The electronics in a spraying drone's nose need a roof that sheds spray, lets warm air out and carries a forward radar weighing 280 g. Taking the radar's seat centre as datum, the radar fixes with three M3 screws on a 28 mm radius and has its cable in the middle, and its foot, 87 mm across, is centred 1.6 mm ahead; electronics reach up to 73 mm below the seat; a lower cover meets this one 82 mm down and sends up four screws, 150 mm to each side, at 0 and 36 mm ahead, through wells that end 43 and 45 mm below the seat; a front cover joins 50 mm ahead; and toward the rear, arm hinges need everything lower than 48 mm below the seat kept clear, and the spray tank stands 140 mm behind the datum. Two vent grilles, each on two small screws 74 mm apart, go on the sloping flanks, and 30,000 are needed a year.

A large visible shell with bosses and openings suits moulding, and PC-ABS takes knocks and holds its shape better than a cheaper polypropylene. The wall is 2.5 mm throughout.

A raised spine gives the radar a flat seat, with a 24 mm cable hole inside its three screws. A 2.5 mm rim surrounds the radar's foot.

The lower edge follows the 82 mm seam at the front, then steps up to 48 mm to clear the hinges. The mould's parting line steps with it, so no slide is needed there.

The four screws come from below, so no head or hole shows on the wet side. Their bosses grow from 6.4 mm at the tip until they meet the roof.

Under each grille an 11 × 56 mm opening lets air out, with room on the inside for a membrane that stops spray. The grille screws enter the slope at an angle, so those holes are drilled after moulding.

The model, in CadQuery:

```python
"""Nose top cover. The radar's seat centre is at (0, -362, 90); z points up from the seat, and ahead is -y."""

from math import radians, tan
import cadquery as cq

DRAFT = 1
WALL = 2.5  # covers
SIDES = (1, -1)
CLEARANCE = {3: 3.4, 4: 4.5, 5: 5.5, 6: 6.4, 8: 8.2}


def slope(angle):
    return tan(radians(angle))


def turned(corners, on):
    """A section (r, z) revolved about the plane's normal."""
    ring = cq.Workplane("XZ").polyline(corners).close().revolve(360, (0, 0), (0, 1))
    return cq.Workplane(obj=ring.val().moved(cq.Location(on)))


def post(x, y, d, z0, z1, taper=DRAFT):
    """A round boss or cored hole, d across at z0."""
    h = z1 - z0
    return turned([(0, 0), (d / 2, 0), (d / 2 - h * slope(taper), h), (0, h)], cq.Plane((x, y, z0)))


def beyond(at, out):
    """The room outside a facet."""
    return cq.Workplane(cq.Plane(at, normal=out)).rect(5000, 5000).extrude(3000)


def faceted(facets, radius, wall=0):
    """A block cut by facets (a point, the outward normal) and their mirror images, with rounded edges; with wall, the room inside."""
    hull = cq.Workplane().box(1600, 1600, 1600)
    for (x, y, z), (i, j, k) in facets:
        for side in SIDES if i else (1,):
            out = cq.Vector(side * i, j, k).normalized()
            hull = hull.cut(beyond(cq.Vector(side * x, y, z) - out * radius, out))
    hull = hull.solids()
    return hull.union(hull.shell(radius - wall))


NOSE_SEAM = 8
NOSE_SPLIT = -412
NOSE_FACE = -436
NOSE_BACK = -230
BELLY = -40
SPINE_TOP = 90
RADAR_Y = -362
CHIN = ((0, NOSE_FACE, -8), (0, -1, -0.7))
NOSE = [
    ((186, -300, NOSE_SEAM), (1, -0.06, 0.14)), ((186, -300, NOSE_SEAM), (1, -0.06, -0.14)), ((178, -300, 54), (1, -0.08, 1)), ((0, -300, 74), (0.04, -0.06, 1)),
    ((0, NOSE_FACE, 0), (0, -1, 0)), ((0, NOSE_FACE, 50), (0, -1, 1.2)), CHIN, ((0, 0, BELLY), (0, 0, -1)), ((168, -300, -28), (1, -0.1, -1)),
]
FLANK = ((50, RADAR_Y, SPINE_TOP), (0.5, -0.04, 0.87))
SPINE = [
    ((0, 0, SPINE_TOP), (0, 0, 1)), FLANK, ((0, -410, SPINE_TOP), (0, -0.5, 1)), ((0, -464, 60), (0, -1, 0.15)), ((32, -466, 40), (0.55, -1, 0.12)),
    ((0, -468, 20), (0, -1, -1.3)), ((106, -400, 0), (1, -0.06, 0)), ((0, 0, -12), (0, 0, -1)),
]
GATE_FLAT = 184.8  # half width where the gates are trimmed
NOSE_NOTCH = (-348, 42)  # y, z: clear of the hinges
NOSE_TOP_SIDE = [(NOSE_SPLIT, NOSE_SEAM), (NOSE_NOTCH[0], NOSE_SEAM), (NOSE_NOTCH[0] + 4, NOSE_NOTCH[1]), (0, NOSE_NOTCH[1]), (0, 120), (NOSE_SPLIT, 120)]
NOSE_SCREWS = [(s * 150, y, z) for s in SIDES for y, z in ((-362, 47), (-398, 45))]
VENT_SCREW = 37


def vent_place(side):
    (x, y, z), (i, j, k) = FLANK
    flank = cq.Plane((side * x, y, z), xDir=(k, 0, -side * i), normal=(side * i, j, k))
    return cq.Plane(flank.toWorldCoords((side * 24, 2)), xDir=flank.xDir, normal=flank.zDir)


def nose_body(wall=0):
    body = faceted(NOSE, 9, wall).union(faceted(SPINE, 7, wall))
    return body.cut(beyond((0, NOSE_BACK - wall, NOSE_NOTCH[1]), cq.Vector(0, 1, slope(2 * DRAFT))))


side_view = (
    cq.Workplane("YZ")
    .polyline(NOSE_TOP_SIDE)
    .close()
    .extrude(GATE_FLAT, both=True)
    .edges("|X")
    .edges(cq.selectors.NearestToPointSelector((0, NOSE_NOTCH[0] + 4, NOSE_NOTCH[1])))
    .fillet(6)
)
cover = nose_body().cut(nose_body(WALL)).intersect(side_view)

# Screw bosses that widen upward until they meet the cover's wall
inside = nose_body(WALL / 2)
for x, y, z in NOSE_SCREWS:
    boss = post(x, y, 6.4, z, z + 20, taper=-0.6).cut(post(x, y, 2.45, z, z + 14, taper=0.55))
    cover = cover.union(boss.intersect(inside))

# Radar seat
cover = cover.union(turned([(44, -1), (44.2, 2.5), (45.6, 2.5), (47.4, -1)], cq.Plane((0, RADAR_Y - 1.5, SPINE_TOP))))
seat = cq.Workplane("XY", origin=(0, RADAR_Y, 80))
cover = cover.cut(seat.polarArray(28, 90, 360, 3).circle(CLEARANCE[3] / 2).extrude(15))
cover = cover.cut(seat.circle(12).extrude(15))

# Vents, each with two screw holes that have the drill's point
for s in SIDES:
    vent = vent_place(s)
    bores = [cq.Plane(vent.toWorldCoords((0, j * VENT_SCREW)), normal=vent.zDir * -1) for j in SIDES]
    for bore in bores:
        cover = cover.union(turned([(0, 2), (5, 2), (2.6, 4.6), (0, 4.6)], bore))
    opening = cq.Workplane("XY", origin=(vent.origin.x, vent.origin.y, 66)).rect(11, 56).extrude(24).edges("|Z").fillet(2)
    cover = cover.cut(opening)
    for bore in bores:
        cover = cover.cut(turned([(0, 0), (0.85, 0), (0.85, 7), (0, 7 + 0.6 * 0.85)], bore))

result = cover
```
